- Where a cable conduit enters a robot's elbow, this part closes the port around it and gives the conduit's clamp a flat seat.
- Datum: the port's centre, on the housing's machined face.
- The port is 63 mm across; the conduit is 48 mm outside and passes straight through.
- Four M6 threads in the housing lie on a 104 mm circle, at 45° to the vertical.
- The clamp is two half rings, 124 mm across outside and 20 mm thick, with 1 mm left open between their ends. The same four screws, 30 mm long with their heads sunk 6 mm, hold clamp and plate together.
- The elbow bends through 235°, and the conduit tugs at the clamp each time.
- Outside the housing: splashes and weld spatter.
- 400 a year are needed.

Everything here is flat, so the part is laser-cut from 5 mm 6061 plate, tumbled and painted. Nothing needs machining afterwards.

The hole is 50 mm, which lets the conduit slide through with 1 mm to spare all round and covers 6.5 mm of the open port at each side. The main disc has a radius of 63, just over the clamp's 62, so the half rings don't overhang it. Four 6.6 mm holes take the screws. With 14 mm of clamp under the heads and 5 mm of plate, a 30 mm screw still has 11 mm of thread in the housing. The outline also runs out to two rounded corners on one side.

Neutral-cure silicone keeps splashes out. Without it, water that runs in between the clamp's halves would reach the 1 mm gap round the conduit, and the open port behind it. The silicone goes under the plate, into that gap before the half rings are put on, and into their split as they are closed. Threadlocker seals the four screws, whose threads run through the housing's wall. Anaerobic flange sealant won't do for the plate, as it doesn't set across 1 mm, or against paint or the plastic conduit. When the conduit is replaced, the silicone is cut away and laid anew.

The model, in OpenSCAD:

```openscad
// Clamp plate.

$fn = 192;

eps = 0.01;

CLEAR_M6 = 6.6;

function polar(r, degrees, x = 0, y = 0) = [x + r * cos(degrees), y + r * sin(degrees)];

function bolt_circle(pcd, count, first = 0) =
    [for (k = [0 : count - 1]) polar(pcd / 2, first + 360 * k / count)];

CONDUIT = [36, 48];
CLAMP_BOLTS = bolt_circle(104, 4, 45);
CLAMP_R = 62;
CLAMP_PLATE_T = 5;
CLAMP_PLATE = [[0, 0, CLAMP_R + 1], [-70, 54, 6], [-70, -20, 6]];  // x, y, radius

// The outline of a band laid round circles (x, y, radius).
module wrap(circles) {
    hull()
        for (c = circles)
            translate([c[0], c[1]])
                circle(r = c[2]);
}

module screw_holes(d, spots) {
    for (spot = spots)
        translate(spot)
            circle(d = d);
}

module clamp_plate_holes() {
    circle(d = CONDUIT[1] + 2);  // silicone fills the gap round the conduit
    screw_holes(CLEAR_M6, CLAMP_BOLTS);
}

difference() {
    linear_extrude(height = CLAMP_PLATE_T)
        wrap(CLAMP_PLATE);
    translate([0, 0, -eps])
        linear_extrude(height = CLAMP_PLATE_T + 2 * eps)
            clamp_plate_holes();
}
```
